- Key in the deck of a hand-held quadcopter. It starts the craft and also stops its rotors, so a thumb must find it at once.
- Datum: the deck's inner face, z up, on the key's axis.
- Deck: 0.9 thick, hole 10.24. The key should end level with the deck.
- Switch below: its stem ends at z -0.9, is 1.5 across, moves 0.2 and needs 1.5 N.
- It goes in from inside and must not fall out.
- No tolerance may hold the switch pressed.
- Free room under the deck: 7 mm round the axis, down to a board at z -2.5.
- Used outdoors in dry weather; 300,000 a year.

A 10 mm cap leaves 0.12 all round in the deck's hole, and its rim is flush at z = 0.9, with a 0.2 radius on the edge. A flat top would give a thumb almost nothing to feel, which is not enough for the key that stops the rotors. So the top has a round dish, 8 across and 0.3 deep; the rim stays level with the deck, and 0.8 of plastic is left under the dish's middle. It is injection moulded in PC-ABS and gated at the flange, where the mark is hidden.

The flange is 11.2 across, so the key cannot leave through the hole. It lies 0.25 below the deck: if board or switch sits a little high, the key rises into that gap and does not press the switch.

A central stem, 2.0 at its root and 1.8 at its end, stands on the switch and passes on the 1.5 N.

The cap is hollow round the stem. This keeps the top at 0.8 to 1.1 and the skirt near 1.0, so that the visible face does not sink there as a solid disc would. Over a solid stem, though, the plastic would be 1.5 deep even under the dish, and the face would sink in its middle. So the stem has a blind bore from its end, 1.0 across and 0.7 deep; this leaves it a wall of 0.4 to 0.5, which still stands on the switch's 1.5 stem.

CAD program (build123d, mm):

```python
"""Power button."""

from math import radians, tan
from build123d import *

THIN = 0.9
GAP = 0.1
DECK = 28.6
POWER_D = 10.0
CEILING = DECK - THIN
BUTTON_FLANGE = (-0.85, -0.25)
SWITCH_H = 1.6
BOARD_T = 0.8
PANEL_Z = 24.4


def path(points, close=False):
    """Lines through the points; a third number rounds that corner."""
    spots, ends, edges = [Vector(*p[:2]) for p in points], [], []
    for k, (point, spot) in enumerate(zip(points, spots)):
        if len(point) == 2:
            ends.append((spot, spot))
            continue
        back, on = (spots[k - 1] - spot).normalized(), (spots[(k + 1) % len(spots)] - spot).normalized()
        leg = point[2] / tan(radians(back.get_angle(on)) / 2)
        ends.append((spot + back * leg, spot + on * leg))
        edges.append(Edge.make_tangent_arc(ends[-1][0], -back, ends[-1][1]))
    edges += [Edge.make_line(a[1], b[0]) for a, b in zip(ends, ends[1:] + ends[:close]) if (a[1] - b[0]).length > 1e-6]
    return Wire.combine(edges)[0]


def outline(points, radius=0):
    """A face inside the points; radius rounds the corners that have none of their own."""
    corners = [(*p, radius) if radius and len(p) == 2 else p for p in points]
    face = Face(path(corners, close=True))
    return face if face.normal_at().Z > 0 else Face(path(corners[::-1], close=True))


END = Plane.XZ


def turned(profile):
    """A piece of revolution about z from (r, z) points."""
    with BuildPart() as piece:
        revolve(END * outline(profile), Axis.Z)
    return piece.part


d = POWER_D
top = THIN
crown = 0.2
dish, depth, bore = 8.0, 0.3, 1.0  # the dish is for the thumb to find; the bore keeps the face from sinking over the stem

r, stem, (low, high) = d / 2, PANEL_Z + BOARD_T + SWITCH_H - CEILING, BUTTON_FLANGE

result = turned([(0, top - 1.1), (bore / 2, top - 1.1), (bore / 2, stem), (0.9, stem), (1.0, top - 1.1), (r - THIN - GAP, top - 1.1), (r - THIN, low), (r + 0.6, low), (r + 0.6, high), (r, high),
                 (r, top, crown), (dish / 2, top), (dish / 4, top - depth, 20), (0, top - depth)])
```
